A drone lands partly on the fins at its wing tips. This rib closes the left tip and holds the fin. Datum: the root's leading edge; x outboard, y aft, z up, in mm.

- The core ends at x = 574. The fin's face crosses x = 592.7 at z = 0 and leans 2.8 degrees from square, lower edge inboard.
- The skins' bonding faces lie 0.75 under the wing's surface; the chord here is about 132. The lower skin is notched from x = 583.5 outboard, between y = 424 and 487.
- Two carbon caps, 8 × 1, end at x = 584. A hinge spar ends near 583, its front 15.5 ahead of the hinge.
- M3 fin screws: two within the wing at (y, z) = (416, −4.5) and (470, −1.7), two below it at (449, −28) and (480, −28).
- Load: 50 N inward on the fin, about 75 below the lower screws and 70 aft of their middle; at touchdown, 175 N upward on its lower edge.
- Room below the wing: to z = −45.

The wing's tip is far too thin to hold a fin against a push about 100 mm lower down. So the rib grows a flange under the wing, to z = −38, and the screws stand in two rows about 25 mm apart.

If the fin pivots on the flange's lower edge, that edge takes 50 × 99.5 / 35 = 142 N. The flange is 8 mm thick at the wing and tapers to 4 mm at z = −22. There it is 53 mm wide and sees about 16 MPa, which nylon bears. Twist from the load's offset aft, and the touchdown load, are to be tested.

The upper screws are pulled outward. Their threaded inserts go in from the inboard side and bear on a shoulder 4.3 mm behind the fin's face, so they cannot be drawn out. The lower holes go right through for nuts.

Sintering in PA12 makes the twisted wing section, leaning face, cap grooves and spar pocket in one piece.

CAD program (build123d, mm):

```python
"""Left tip rib."""

import math
from functools import cache
from build123d import *

SPAN = 1300
FIT, GLUE = 0.2, 0.15  # play round sintered and cut pieces; bond line
PLY = 3
UPPER, LOWER = 1, -1
ROOT_X, ROOT_Y, ROOT_Z = 54, 287, 2  # leading edge at the root joint
PANEL, ROOT_CHORD, TIP_CHORD, TIP_SETBACK = 592, 462, 132, 396
INCIDENCE, DIHEDRAL = 1.3, 2.8
WASHOUT, REFLEX = 6.5, 5  # the wedge in which each section ends is turned up
POLE_STATIONS = (0, 0, 0.13, 0.45, 0.75, 1)  # Bezier poles of the section, as shares of the chord ahead of the hinge spar
POLE_HEIGHTS = {UPPER: ((30, 52, 46), (8, 19, 13)), LOWER: ((13, 21, 14), (4, 2, 3))}  # at root and tip
SKIN = 0.6
ELEVON_MIDDLE = 291
ELEVON_CHORD = 37
HINGE_HEIGHT = 6
EDGE_THICK = 2 * SKIN
HINGE_SPAR, HINGE_SPAR_LENGTH = (-15.5, -3.5), 577
TIP_RIB_X, CAP_LAP = 574, 10
SPAR_LINE, CAP_SIZE, CAP_SINK, CAP_MITRE = 0.52, (648, 8, 1), (0.2, 0.4), 25  # carbon caps: place along the section's curve, size, depth under the bonding faces at root and tip, mitre
FIN_THICK = 4
FIN_SCREWS, FLANGE_SCREWS, FIN_SHOULDER = ((416, -4.5), (470, -1.7)), ((449, -28), (480, -28)), 4.3  # y, z; sunk flush
FLANGE = [(425, -5), (486, -2), (486, -38), (446, -38), (425, -13)]  # y, z
FLANGE_ROOT, FLANGE_THICK, FLANGE_TAPER = 8, 4, (-11, -22)
HINGE_SWEEP = math.degrees(math.atan2(TIP_SETBACK + TIP_CHORD - ROOT_CHORD, PANEL))
ROOT_FRAME = Pos(0, ROOT_Y, ROOT_Z) * Rot(-INCIDENCE, 0, 0)  # the wings slide on along its X
WING = ROOT_FRAME * Pos(ROOT_X, 0, 0) * Rot(0, -DIHEDRAL, 0)
HINGE_LINE = (Pos(ELEVON_MIDDLE, ROOT_CHORD + ELEVON_MIDDLE * math.tan(math.radians(HINGE_SWEEP)), 0)
              * Rot(0, 0, HINGE_SWEEP) * Pos(0, -ELEVON_CHORD, 0))  # in the wing frame
OUTBOARD = Rot(0, 90, 0)
TIP_DROP = TIP_CHORD * math.tan(math.radians(WASHOUT)) - ELEVON_CHORD * math.tan(math.radians(REFLEX))  # of the leading edge
INSIDE = SKIN + GLUE  # how far ribs and cores lie under the wing's surface
ON_BASE = (Align.CENTER, Align.CENTER, Align.MIN)
UNDER = (Align.CENTER, Align.CENTER, Align.MAX)


def wedge(v):
    """Half the thickness of the straight wedge in which the section ends."""
    return (HINGE_HEIGHT - (HINGE_HEIGHT - EDGE_THICK) * v / ELEVON_CHORD) / 2


def on_wedge(v, side, inset=0):
    """The height of the wedge's upper or lower face, v behind the hinge."""
    return v * math.tan(math.radians(REFLEX)) + side * (wedge(v) - inset)


def leading_edge(x):
    return TIP_SETBACK * x / PANEL


def behind_hinge(x, v):
    """The y, at span station x, of the line that lies v behind the hinge."""
    sweep = math.radians(HINGE_SWEEP)
    return ROOT_CHORD + x * math.tan(sweep) + (v - ELEVON_CHORD) / math.cos(sweep)


def poles(x, side, inset):
    """Poles of the upper or lower curve at station x, from the leading edge to the hinge spar."""
    front, rear, hinge = leading_edge(x), behind_hinge(x, HINGE_SPAR[0]), behind_hinge(x, 0)
    stations = [front + share * (rear - front) for share in POLE_STATIONS]
    rises = [0, *(root + (tip - root) * x / PANEL - inset for root, tip in zip(*POLE_HEIGHTS[side]))]
    heights = [side * rise - TIP_DROP * x / PANEL * (hinge - y) / (hinge - front) for y, rise in zip(stations, rises)]
    heights += [on_wedge((y - hinge) * math.cos(math.radians(HINGE_SWEEP)), side, inset) for y in stations[-2:]]
    return [Vector(x, y + 1.2 * inset * (y == front), z) for y, z in zip(stations, heights)]


def on_wing(x, t, side, inset=0):
    """The point at t (0 to 1) of that curve."""
    return sum((p * (math.comb(5, k) * t ** k * (1 - t) ** (5 - k)) for k, p in enumerate(poles(x, side, inset))), Vector())


def wing_curve(x, side, inset, end):
    """One side of the section, from the leading edge to the line that lies end behind the hinge."""
    points = poles(x, side, inset)
    edges = [Edge.make_bezier(*points)]
    if end > HINGE_SPAR[0]:
        edges.append(Edge.make_line(points[-1], (x, behind_hinge(x, end), on_wedge(end, side, inset))))
    return edges


def wing_section(x, inset=0, end=ELEVON_CHORD):
    upper, lower = (wing_curve(x, side, inset, end) for side in (UPPER, LOWER))
    return Wire([*upper, Edge.make_line(upper[-1] @ 1, lower[-1] @ 1), *lower[::-1]])


def spanwise(section, x0, x1):
    """A loft from x0 to x1 through sections that stand 40 apart at most."""
    bays = math.ceil((x1 - x0) / 40)
    return Solid.make_loft([section(x0 + (x1 - x0) * k / bays) for k in range(bays + 1)])


@cache
def wing_body(x0, x1, inset=0, end=ELEVON_CHORD):
    return spanwise(lambda x: wing_section(x, inset, end), x0, x1)


def fin_screws(x, screws=FIN_SCREWS + FLANGE_SCREWS):
    """Places on the fin screws' axes, in the aircraft's frame, x from its middle, with z outboard."""
    points = [(WING * Pos(PANEL, y, z)).position for y, z in screws]
    return [Pos(x, p.Y, p.Z) * OUTBOARD for p in points]


def spar_cap(side):
    """The middle of the groove's floor under a spar cap, in the wing frame: x along it, z toward the skin."""
    root, tip = (on_wing(x, SPAR_LINE, side, INSIDE + sink + CAP_SIZE[2]) for x, sink in zip((PLY / 2, TIP_RIB_X + CAP_LAP), CAP_SINK))
    along = (tip - root).normalized()
    middle = Plane((root + tip) / 2, x_dir=along, z_dir=Vector(0, 0, side) - along * (along.Z * side)).location
    point = (PLY / 2 - GLUE) / along.X + CAP_SIZE[1] / 2 * math.tan(math.radians(CAP_MITRE))  # the mitred end reaches through the root rib
    return middle * Pos((CAP_SIZE[0] - (tip - root).length) / 2 - point, 0, 0)


def cap_groove(side):
    """The room that a spar cap takes in core and ribs."""
    with BuildPart() as groove:
        with Locations(spar_cap(side) * Pos(-10 + GLUE, 0, 0)):
            Box(CAP_SIZE[0] + 20, CAP_SIZE[1] + 2 * FIT, 5, align=ON_BASE)
    return groove.part


@cache
def make_left_tip_rib():  # with the ends of the spar caps let into it, and a flange that braces the fin under the wing
    seats = [WING.inverse() * place for place in fin_screws(SPAN / 2 - FIN_THICK)]
    backs = [(0, FLANGE_ROOT), (FLANGE_TAPER[0], FLANGE_ROOT), (FLANGE_TAPER[1], FLANGE_THICK), (-50, FLANGE_THICK)]
    face = Plane(seats[0])
    with BuildPart() as flange:
        with BuildSketch(Plane.YZ.offset(PANEL)) as outline:
            Polygon(*FLANGE[::-1], align=None)
            fillet([v for v in outline.vertices() if v.Y < FLANGE_TAPER[1]], 5)
        extrude(amount=2 * FLANGE_ROOT, both=True)
        with BuildSketch(Plane.XZ):
            Polygon(*[(face.origin.X + (face.origin.Z - z) * face.z_dir.Z / face.z_dir.X - thick / face.z_dir.X, z) for z, thick in backs],
                    (PANEL + 5, -50), (PANEL + 5, 0), align=None)
        extrude(amount=-PANEL, mode=Mode.INTERSECT)
    with BuildPart() as rib:
        add(wing_body(TIP_RIB_X, PANEL + 2, INSIDE, HINGE_SPAR[1]))
        with Locations(HINGE_LINE * Pos(0, HINGE_SPAR[0], 0)):
            Box(HINGE_SPAR_LENGTH + 2 * FIT, 20, 20, align=(Align.CENTER, Align.MIN, Align.CENTER), mode=Mode.SUBTRACT)
        add([cap_groove(UPPER), cap_groove(LOWER)], mode=Mode.SUBTRACT)
        add(flange.part)
        split(bisect_by=face, keep=Keep.BOTTOM)
        with Locations(*seats):
            Hole(1.7, 12)
        with Locations(*[seat * Pos(0, 0, -FIN_SHOULDER) for seat in seats[:len(FIN_SCREWS)]]):  # the inserts pull against a shoulder
            Cylinder(2, 20, align=UNDER, mode=Mode.SUBTRACT)
    return rib.part


result = make_left_tip_rib()
```
